- Output end of a servo motor: bolts it to the machine and carries the front bearing and shaft seal. 20,000 a year.
- Datum: mounting face, stations positive toward the motor; x points to the connector side.
- Machine: 130 mm square face, 110 H7 recess taking a 6 mm pilot, four M8 on a 145 mm circle. The coupling may start at station -8.
- Seal 25 x 47 x 7. Bearing 30 x 62 x 16, front face at 4, held from behind by a plate with four M3 screws at radius 35, the first at 22.5°. A circlip 39 mm across passes from the front.
- Housing: face at 18, bore 119, O-ring cord 1.5; M6 threads at (57, 38) and every 90°; 6 mm dowel at (55.5, -38), 4 mm proud.
- Three winding pegs at radius 55 reach forward to 19.
- Loads: 650 N radial at the bearing, 28.65 N m, motor of about 10 kg. Oil and coolant outside.

The flange takes all torque and weight, so it is 11.5 mm thick. That section suits gravity die casting in A356 better than high-pressure casting, which traps gas in thick metal. Turning then finishes the pilot, seal bore, bearing bore and spigot.

The bearing bore is 15.85 mm deep, so the 16 mm bearing stands 0.15 mm proud and the plate clamps the ring, not the casting. The seal sits in a nose that ends at station -7, 1 mm short of the coupling. Its 43 mm stop lets the circlip through.

Behind the mounting face the metal is cored to a web of about 4.5 mm with eight ribs between bearing hub and rim, which also clears the winding pegs. The M6 heads sink in pockets 8.5 mm deep; head and spring washer need 7.6 mm, so nothing touches the machine. The spigot's groove leaves 1.15 mm for the 1.5 mm cord, a squeeze of 0.35 mm. Outside surfaces that stay as cast are painted.

The part in CadQuery (millimetres):

```python
"""Front shield."""

from math import cos, radians, sin, tan
import cadquery as cq

FRAME, FLANGE_T, FLANGE_R = 130, 11.5, 8
MOUNT_PCD, MOUNT_D = 145, 9
PILOT_D, PILOT_H = 109.98, 6
HALF = FRAME / 2
HOUSING_AT = 18
THREADS = {2.5: (0.45, 2.05, 2.9), 3: (0.5, 2.5, 3.4), 4: (0.7, 3.3, 4.5), 6: (1, 5, 6.6)}
FRONT_STOCK = 1
LEAD_IN, THROUGH = 0.5, 150
RING_GROOVE_W = 2
RING_GROOVE_DEPTH = 1.15
SPIGOT_L, SPIGOT_PLAY, RING_FROM_FACE = 5.5, 0.08, 1.6  # spigots
LOBE_HALF, NOTCH_FOOT, LOBE_R = 43.5, 47.6, 3
TIE = (57, 38)
TIES = [(TIE[0], TIE[1]), (-TIE[1], TIE[0]), (-TIE[0], -TIE[1]), (TIE[1], -TIE[0])]
FRONT_TIE_GRIP = 9.5
DOWEL = (55.5, -38)
DOWEL_D = 6
DOWEL_OUT = 4
LOBE_POCKET, LOBE_POCKET_ENDS, LOBE_POCKET_R = (62.4, 16), (28.5, 40.8), 61.4  # the shields' lobes are cored from the joint face
FRONT_REGISTER_D = 119
NOSE_H, NOSE_D, DISH_FLOOR, DISH_IN_D, DISH_OUT_D, PILOT_RIM_D = 7, 55, 1, 67, 94, 103  # dished face
SEAL_D = 47
SEAL_W = 7
SEAL_STOP_D = 43
FRONT_BEARING, FRONT_BEARING_AT = (30, 62, 16), 4  # 6206
RETAINER_D = 80
RETAINER_SCREW_R = 35
RETAINER_NIP = 0.15  # the bearing stands proud of its hub, so that the retainer clamps even the narrowest ring
FRONT_WEB_AT, FRONT_HUB_D, FRONT_RIB_AT, FRONT_RIBS, RIB_T = 3.5, 71, 15, 8, 3.4
TIE_POCKET_D = 11.6  # the front screws are sunk in the mounting face


def polar(r, angle):
    return r * cos(radians(angle)), r * sin(radians(angle))


def turned_by(point, angle):
    x, y, *rest = point
    c, s = polar(1, angle)
    return (x * c - y * s, x * s + y * c, *rest)


def around(points, count):
    return [turned_by(p, 360 * k / count) for k in range(count) for p in points]


def level(z):
    return cq.Workplane("XY", origin=(0, 0, z))


def rounded(before, corner, after):
    """The arc that rounds a corner (x, y, radius): its start, middle and end."""
    point = cq.Vector(*corner[:2])
    if len(corner) < 3:
        return [point]
    back, on = (cq.Vector(*before[:2]) - point).normalized(), (cq.Vector(*after[:2]) - point).normalized()
    half, radius = back.getAngle(on) / 2, corner[2]
    return [point + back * (radius / tan(half)), point + (back + on).normalized() * (radius / sin(half) - radius), point + on * (radius / tan(half))]


def outline(points, workplane):
    """A closed wire through corners (x, y) or (x, y, corner radius)."""
    wire = workplane
    for k in range(len(points)):
        start, *arc = rounded(points[k - 2], points[k - 1], points[k])
        wire = wire.lineTo(start.x, start.y) if k else wire.moveTo(start.x, start.y)
        if arc:
            middle, end = arc
            wire = wire.threePointArc((middle.x, middle.y), (end.x, end.y))
    return wire.close()


def turned(points):
    """Half a section, (r, z), revolved about Z."""
    return outline(points, cq.Workplane("XZ")).revolve(360, (0, 0, 0), (0, 1, 0))


def tap_drill_depth(size, depth):
    return depth + 2 * THREADS[size][0]


def tapped(size, depth):
    """A blind tapped hole from z = 0 downward, with its tap drill's point."""
    core, floor = THREADS[size][1] / 2, -tap_drill_depth(size, depth)
    return turned([(0, 0), (size / 2, 0), (size / 2, -depth), (core, -depth), (core, floor), (0, floor - core / tan(radians(59)))])


def drilled(d, depth):
    return turned([(0, 0), (d / 2, 0), (d / 2, -depth), (0, -depth - d / 2 / tan(radians(59)))])


def ring_groove(d, face, way):
    """The O-ring groove in a spigot of diameter d that leaves the face in the direction way."""
    near, far = face + way * RING_FROM_FACE, face + way * (RING_FROM_FACE + RING_GROOVE_W)
    return [(d / 2, near), (d / 2 - RING_GROOVE_DEPTH, near), (d / 2 - RING_GROOVE_DEPTH, far), (d / 2, far)]


def spigot(d, face, way, length=SPIGOT_L):
    """A spigot's contour from its end to the joint face, with a lead-in for the bore."""
    r, end = (d - SPIGOT_PLAY) / 2, face + way * length
    return [(r - LEAD_IN, end), (r, end - way * 0.8), (r, face)]


def body_outline():
    """The body's section: a square with notched corners that leave room for the mounting bolts."""
    eighth = [(HALF, LOBE_HALF, LOBE_R), (NOTCH_FOOT, LOBE_HALF, 1.5)]
    return around(eighth + [(y, x, r) for x, y, r in reversed(eighth)], 4)


def lobe_pockets():
    """The pockets in a shield's lobes, outside its spigot: short beside a screw or the dowel, long in the free lobes."""
    (x, start), (short, long) = LOBE_POCKET, LOBE_POCKET_ENDS
    pockets = cq.Sketch()
    for k in range(4):
        for side, end in ((1, short), (-1, long if k else short)):
            place = cq.Location((0, 0, 0), (0, 0, 1), 90 * k) * cq.Location((x - 25 / 2, side * (start + end) / 2, 0))
            pockets = pockets.push([place]).rect(25, end - start).reset()
    return pockets.circle(LOBE_POCKET_R, mode="s").reset().vertices().fillet(1.1).reset()


FRONT_BEARING_END_AT = FRONT_BEARING_AT + FRONT_BEARING[2]
FRONT_HUB_END_AT = FRONT_BEARING_END_AT - RETAINER_NIP
FRONT_NOSE_CUT = [(SEAL_D / 2 - 2, -NOSE_H), (40, -NOSE_H), (40, -PILOT_H), (PILOT_D / 2 - LEAD_IN, -PILOT_H),
                  (PILOT_D / 2, LEAD_IN - PILOT_H), (PILOT_D / 2, 0), (92, 0)]
FRONT_SEAL_CUT = [(SEAL_D / 2 + LEAD_IN, -NOSE_H), (SEAL_D / 2, 0.8 - NOSE_H), (SEAL_D / 2, SEAL_W - NOSE_H), (SEAL_STOP_D / 2 - 1, SEAL_W - NOSE_H)]
FRONT_SPIGOT_CUT = [(54, HOUSING_AT + SPIGOT_L), *spigot(FRONT_REGISTER_D, HOUSING_AT, 1), (80, HOUSING_AT)]
FRONT_BEARING_CUT = [(RETAINER_D / 2 + 1, FRONT_HUB_END_AT), (FRONT_BEARING[1] / 2 + LEAD_IN, FRONT_HUB_END_AT),
                     (FRONT_BEARING[1] / 2, FRONT_HUB_END_AT - LEAD_IN), (FRONT_BEARING[1] / 2, FRONT_BEARING_AT), (27, FRONT_BEARING_AT), (27, FRONT_BEARING_AT - 1.5),
                     (SEAL_STOP_D / 2, FRONT_BEARING_AT - 1.5), (SEAL_STOP_D / 2, -2)]
RETAINER_SCREWS = around([polar(RETAINER_SCREW_R, 180 / FRONT_RIBS)], FRONT_RIBS // 2)
M3_DEPTH = 6.5


def front_shield_casting():
    pilot, register, seat = PILOT_D / 2 + FRONT_STOCK, FRONT_REGISTER_D / 2 + FRONT_STOCK, FRONT_BEARING[1] / 2 - FRONT_STOCK
    rim, hub, hub_end = HOUSING_AT + SPIGOT_L + FRONT_STOCK, FRONT_HUB_D / 2, FRONT_HUB_END_AT + FRONT_STOCK
    seal_floor = SEAL_W - NOSE_H - FRONT_STOCK
    casting = (
        outline(around([(HALF, HALF, FLANGE_R)], 4), level(FLANGE_T))
        .extrude(-FLANGE_T - FRONT_STOCK, taper=1.5)
        .faces("<Z").edges().fillet(2.5)
    )
    casting = casting.union(outline(body_outline(), level(FLANGE_T)).extrude(HOUSING_AT + FRONT_STOCK - FLANGE_T, taper=2))
    # Pilot, dished face and seal nose
    casting = casting.union(turned([
        (0, -NOSE_H - FRONT_STOCK), (NOSE_D / 2, -NOSE_H - FRONT_STOCK), (DISH_IN_D / 2, -DISH_FLOOR, 2), (DISH_OUT_D / 2, -DISH_FLOOR, 2),
        (PILOT_RIM_D / 2, -PILOT_H - FRONT_STOCK), (pilot, -PILOT_H - FRONT_STOCK), (pilot + 0.25, 0), (0, 0)]))
    # Spigot and bearing hub, with the room for the coil ends between them
    casting = casting.union(turned([(0, FLANGE_T), (register + 0.4, FLANGE_T), (register, rim), (50, rim), (50, hub_end), (0, hub_end)]))
    casting = casting.cut(turned([(hub + 0.8, FRONT_WEB_AT, 2), (55.7, FRONT_WEB_AT, 2), (56.5, 26), (hub, 26)]))
    casting = casting.union(
        level(FRONT_WEB_AT - 1)
        .polarArray(46, 180 / FRONT_RIBS, 360, FRONT_RIBS)
        .rect(24, RIB_T)
        .extrude(FRONT_RIB_AT - FRONT_WEB_AT + 1, taper=2)
    )
    casting = casting.union(level(FRONT_WEB_AT - 1).pushPoints(RETAINER_SCREWS).circle(4.6).extrude(hub_end - FRONT_WEB_AT + 1, taper=2))
    casting = casting.cut(turned([
        (0, -9), (SEAL_D / 2 - 1, -9), (SEAL_D / 2 - 1.3, seal_floor), (20.5, seal_floor), (20.4, 1), (20.5, 3.5), (25.9, 3.5), (26, 5),
        (seat - 0.7, 5), (seat, 26), (0, 26)]))
    # Cored screw pockets, lobes and dowel hole
    joint = HOUSING_AT + FRONT_STOCK
    return (
        casting
        .cut(level(-FRONT_STOCK).pushPoints(TIES).circle(TIE_POCKET_D / 2).extrude(HOUSING_AT - FRONT_TIE_GRIP + FRONT_STOCK, taper=2))
        .cut(level(joint).placeSketch(lobe_pockets()).extrude(FRONT_WEB_AT - HOUSING_AT, taper=2))
        .cut(level(joint).pushPoints([DOWEL]).circle(DOWEL_D / 2 - 0.3).extrude(FRONT_WEB_AT - HOUSING_AT, taper=2))
    )


casting, dowel_hole, m3 = front_shield_casting(), drilled(DOWEL_D + 0.1, DOWEL_OUT + 0.8), tapped(3, M3_DEPTH)
shield = (
    casting
    .cut(turned(FRONT_NOSE_CUT + [(92, -10), (SEAL_D / 2 - 2, -10)]))
    .cut(turned(FRONT_SEAL_CUT + [(SEAL_STOP_D / 2 - 1, -NOSE_H)]))
    .cut(turned(FRONT_SPIGOT_CUT + [(80, 27), (54, 27)]))
    .cut(turned(ring_groove(FRONT_REGISTER_D, HOUSING_AT, 1)))
    .cut(turned(FRONT_BEARING_CUT + [(0, -2), (0, 27), (RETAINER_D / 2 + 1, 27)]))
)
for x, y in RETAINER_SCREWS:
    shield = shield.cut(m3.translate((x, y, FRONT_HUB_END_AT)))
shield = (
    shield
    .cut(level(-NOSE_H).polarArray(MOUNT_PCD / 2, 45, 360, 4).circle(MOUNT_D / 2).extrude(THROUGH))
    .cut(level(-NOSE_H).pushPoints(TIES).circle(THREADS[6][2] / 2).extrude(THROUGH))
    .cut(dowel_hole.translate((*DOWEL, HOUSING_AT)))
)

result = shield
```
